The hot chamber of a tube furnace, 290 x 180 mm inside and run at up to 1600 °C, needs the inner layer of its roof, which lies on walls 40 mm thick and fills a recess of 370 x 260 mm, 40 mm deep, under a backing board rated for 1430 °C. From the chamber's centre, eight heating elements hang through it in plugs of 50 x 22 mm with 8 mm corner radii, long side along the chamber, at 35 and 105 mm to either side lengthwise and 62 mm to either side across, and an 8 mm thermocouple passes through the centre. Plugs and thermocouple are drawn out upward for service, and 20 roofs are made a year.

The roof's lower face sees the full 1600 °C, above the rating of the board behind it, so this layer is class 1800 alumina fibre board. It is sawn to 370 x 260 x 40 mm and then milled. At that size it fills the recess and rests 40 mm deep on every wall.

- **Plug openings:** eight through-openings of 50.4 x 22.4 mm with 8.2 mm corners leave 0.2 mm round each plug. It can be lifted out, yet little heat escapes beside it. The round corners also suit a rotating cutter.
- **Webs:** at 70 mm pitch, 19.6 mm of board remains between neighbouring openings. Between the two rows an unbroken strip of 101.6 mm, apart from the thermocouple's hole, runs the length of the chamber.
- **Edges:** the outer openings stop 14.8 mm inside the end walls and 16.8 mm inside the side walls, so the bearing surface is whole.
- **Thermocouple:** an 8.5 mm hole lets the 8 mm sheath slide freely.

CAD program (FreeCAD, mm):

```python
"""Lining roof."""

import FreeCAD as App
import Part
from FreeCAD import Vector


def grid(us, vs):
    return [(u, v) for u in us for v in vs]


def row(count, pitch):
    return [(k - (count - 1) / 2) * pitch for k in range(count)]


ROOM_L = 290
ROOM_W = 180
HOT_T = 40
HOT_L = ROOM_L + 2 * HOT_T
HOT_W = ROOM_W + 2 * HOT_T
ELEMENT_PITCH = 70
ELEMENT_ROWS = 124
ELEMENTS = grid(row(4, ELEMENT_PITCH), row(2, ELEMENT_ROWS))
PLUG_L = 50
PLUG_W = 22
PROBE_D = 8


def pads(width, height, z0, z1, radius, spots):
    """Rectangles with round corners."""
    pad = Part.makeBox(width, height, z1 - z0, Vector(-width / 2, -height / 2, z0))
    corners = [e for e in pad.Edges if abs(e.CenterOfMass.z - (z0 + z1) / 2) < 1e-3]
    pad = pad.makeFillet(radius, corners)
    return [pad.translated(Vector(x, y, 0)) for x, y in spots]


length = HOT_L
width = HOT_W
height = HOT_T

roof = Part.makeBox(length, width, height, Vector(-length / 2, -width / 2, 0))
roof = roof.cut(pads(PLUG_L + 0.4, PLUG_W + 0.4, 0, height, 8.2, ELEMENTS))
roof = roof.cut(Part.makeCylinder((PROBE_D + 0.5) / 2, height))

result = roof
Part.show(result)
```
